Design the cover of a sealed centrifuge rotor. Users must see a broken bottle through it.

Datum: rotor axis, z = 0 on the plane that rests over the rim seal.

- Rim seal: outer radius 181.5; a ridge at radius 177.25 stands 1.5 above z = 0, a lip at 168.5 stands 2.5 above. The cover should spring onto the ridge with 100 to 200 N.
- Hub: 51.96 mm across, up to z = −52.5; it centres the cover. Round it lies an O-ring 48 × 2.5 at z = −55.4, in a groove with a 48.3 mm root, to be squeezed about a quarter; the yoke's top is at z = −58.5.
- Knob: a 35 mm nose passes through the middle; its washer, 50 across, presses down at z = −21.5.
- Bottles sweep a circle of 75.4 mm about a point at radius 116.5, z = −73.5; keep 2 mm clear.
- 6,000 rpm; autoclaving at 121 °C; ethanol.
- 500 a year.

Clear, strong and proof against repeated steam: that points to PEI. As a free ring at 183 mm it sees 1,270 × (628 × 0.183)² = 17 MPa, against a yield of 105.

The disc is 4.5 mm thick throughout, so it cools evenly. The underside crowns to z = 5, and the bottles reach 1.9, which leaves 3.1 mm. The middle dips as a funnel to meet the washer at z = −21.5. From it hangs a thinner tube of 52 mm bore, which squeezes the O-ring by 26% and ends 0.6 mm above the yoke; a 0.8 mm lead eases it on.

A skirt from radius 183 guides the cover over the seal, with 1.5 mm a side; the tube centres it. Above it stands a bead up to z = 11: the spin tips it outward, which presses the rim down.

It is moulded through a diaphragm gate in the middle, so that no weld line forms. The gate is drilled out, and the 35.4 mm hole and the sealing bore are turned. Skirt and tube have 2° and 1° of draft.

CAD program (OpenSCAD, mm):

```openscad
// Lid.

$fn = 240;

PIVOT_Z = 99;
GLAND_H = 2;
YOKE_H = 30;
BOWL_H = 170;
SEAL_TOP = 2.5;
RIDGE_H = 1.5;
WELL_Z = -1;
HUB_RING = 48;
NOSE_D = 35;
NOSE_H = 39;
WASHER_T = 1;
YOKE_TOP = PIVOT_Z + YOKE_H / 2;
KNOB_Z = YOKE_TOP + WELL_Z;
LID_PRESS = 1.5;  // the lid and the seal's ridge give by this between them
LID_Z = BOWL_H + SEAL_TOP + RIDGE_H - LID_PRESS;
LID_T = 4.5;
LID_HOLE = NOSE_D + 0.4;
LID_DRAFT = 2;
FUNNEL_R = 36;
FUNNEL_Z = KNOB_Z + NOSE_H - WASHER_T - LID_T - LID_Z;
CROWN_IN = 80;
CROWN_OUT = 160;
CROWN_H = 5;
SEAT_R = 166;
SKIRT_R = 183;
SKIRT_H = 4;
SKIRT_BEND = 1.5;
BEAD_H = 11;
BEAD_EDGE = 1.2;  // the spin tips this bead outward, which holds the rim down
LID_LINE = [
    [LID_HOLE / 2, FUNNEL_Z, 0],
    [FUNNEL_R, FUNNEL_Z, 16],
    [CROWN_IN, CROWN_H, 70],
    [CROWN_OUT, CROWN_H, 4],
    [SEAT_R, 0, 6],
    [SKIRT_R, 0, SKIRT_BEND],
    [SKIRT_R + SKIRT_H * tan(LID_DRAFT), -SKIRT_H, 0]
];  // the underside: radius, height, bend radius
TUBE_BORE = HUB_RING + 2 * GLAND_H;  // slides over the hub ring
TUBE_T = 2;
TUBE_DRAFT = 1;
TUBE_LEAD = 0.8;
TUBE_BLEND = 1;
TUBE_END = YOKE_TOP + 0.6 - LID_Z;
ARC_STEP = 2;  // degrees per facet of a bend

function xy(p) = [p[0], p[1]];
function unit(v) = v / norm(v);
function left(v) = [-v[1], v[0]];
function reversed(list) = [for (i = [len(list) - 1 : -1 : 0]) list[i]];

// A line through [u, v, corner radius], shifted to its left by a distance.
function rounded(line, shift = 0) = [
    for (i = [0 : len(line) - 1])
        let (
            last = len(line) - 1,
            p = xy(line[i]),
            r = line[i][2],
            u = i == 0 ? unit(xy(line[1]) - p) : unit(p - xy(line[i - 1])),
            v = i == last ? u : unit(xy(line[i + 1]) - p),
            turn = i == 0 || i == last ? 0 : atan2(cross(u, v), u * v),
            side = sign(turn),
            centre = p + (left(u) + left(v)) * side * r / (1 + u * v),
            start = atan2(u[1], u[0]),
            steps = r == 0 ? 0 : ceil(abs(turn) / ARC_STEP)
        )
        for (k = [0 : steps])
            let (a = start + turn * k / max(steps, 1))
            centre + (shift - side * r) * [-sin(a), cos(a)]
];

// The even wall of the lid, with the tube hanging under the funnel.
module wall() {
    bore = TUBE_BORE / 2;
    tube = [
        [bore, FUNNEL_Z, TUBE_BLEND],
        [bore, TUBE_END + TUBE_LEAD, 0],
        [bore + TUBE_LEAD, TUBE_END, 0],
        [bore + TUBE_T, TUBE_END, 0],
        [bore + TUBE_T + (FUNNEL_Z - TUBE_END) * tan(TUBE_DRAFT), FUNNEL_Z, TUBE_BLEND]
    ];
    underside = concat([LID_LINE[0]], tube, [for (i = [1 : len(LID_LINE) - 1]) LID_LINE[i]]);
    polygon(concat(rounded(underside), reversed(rounded(LID_LINE, LID_T))));
}

// The bead on the rim, blended into the top of the lid.
module bead() {
    top = rounded(LID_LINE, LID_T);
    edge = top[len(top) - 1];
    foot = edge - [LID_T, 0];
    lean = (BEAD_H - edge[1]) * tan(LID_DRAFT);
    polygon(rounded([
        [foot[0], foot[1], 0],
        [foot[0] + lean, BEAD_H, BEAD_EDGE],
        [edge[0] - lean, BEAD_H, BEAD_EDGE],
        [edge[0], edge[1], 0]
    ]));

    // the blend touches the bend of the skirt and the inner side of the bead
    up = [sin(LID_DRAFT), cos(LID_DRAFT)];
    inward = left(up);
    bend = [SKIRT_R - SKIRT_BEND * tan((90 - LID_DRAFT) / 2), -SKIRT_BEND];
    reach = SKIRT_BEND + LID_T + BEAD_EDGE;
    across = BEAD_EDGE - (bend - foot) * inward;
    blend = bend + across * inward + sqrt(reach * reach - across * across) * up;
    root = (bend + blend) / 2;
    difference() {
        polygon([
            root,
            root - 2 * BEAD_EDGE * inward,
            blend - 2 * BEAD_EDGE * inward,
            blend
        ]);
        translate(blend) circle(r = BEAD_EDGE);
    }
}

// A crowned disc with a skirt, a bead and a funnel; under the funnel hangs the tube.
module lid_section() {
    union() {
        wall();
        bead();
    }
}

rotate_extrude() lid_section();
```
